Design the seal under the robot's deck cover. The cover comes off for the batteries, so the seal is squeezed and released many times, by hand-tightened screws.

From the centre of the deck opening:
- opening 366 x 432 mm, corners 10 mm;
- cover 404 x 468 mm, corners 6 mm, a flat 3 mm aluminium plate;
- ten M5 screws pass through at (±190, 0), (±190, ±190) and (±100, ±225);
- the deck plate ends at x = ±197, where it is welded to the hull's sides; their tops lie level with it as far as x = ±199, then round off with a 6 mm radius.

The deck is a welded plate, so expect it to be out of flat by some tenths of a millimetre. The joint must hold off a water jet (IP65) from -20 to +40 °C. There are no stops: the seal alone sets the gap, which should be about 2 mm. One per robot, 12 a year.

A welded deck and a thin cover want a soft seal that follows waves without much force. I choose closed-cell EPDM foam. It doesn't soak up water, and it stays supple in the cold.

The sheet is 3 mm thick and squeezed to 2 mm. That third of its thickness takes up the deck's unevenness. The area is 404 x 468 - 366 x 432 = 31,000 mm², less the corners. At roughly 0.05 MPa for soft foam, the ten screws share about 1.5 kN, or 150 N each, which fingers can manage.

The ring is as wide as the cover's rim, 19 mm at the sides and 18 mm at the ends. At the sides its outer 3 mm lie over the hull's rounded edge, which falls away by 0.8 mm at most, so 16 mm get the full squeeze. The welds at x = ±197 run under the ring and must be ground flush with the deck, or their beads hold the cover up. The screw holes are 5.1 mm, close to the screws, so the foam shuts on them as it is squeezed. It is laser-cut in one piece, so there are no joints to leak.

CAD program (CadQuery, mm):

```python
"""Cover gasket."""

import cadquery as cq

COVER = (404, 468)
OPENING = (366, 432)
GASKET_SHEET = 3
COVER_SCREWS = [(x, y) for x in (-190, 190) for y in (-190, 0, 190)] + [(x, y) for x in (-100, 100) for y in (-225, 225)]


def oblong(width, height, r):
    """A sheet with rounded corners, standing on XY."""
    return (
        cq.Workplane("XY")
        .box(width, height, GASKET_SHEET, centered=(True, True, False))
        .edges("|Z")
        .fillet(r)
    )


result = (
    oblong(*COVER, 6)
    .cut(oblong(*OPENING, 10))
    .faces(">Z")
    .workplane(origin=(0, 0, GASKET_SHEET))
    .pushPoints(COVER_SCREWS)
    .hole(5.1)  # they close on the screws as the foam is squeezed
)
```
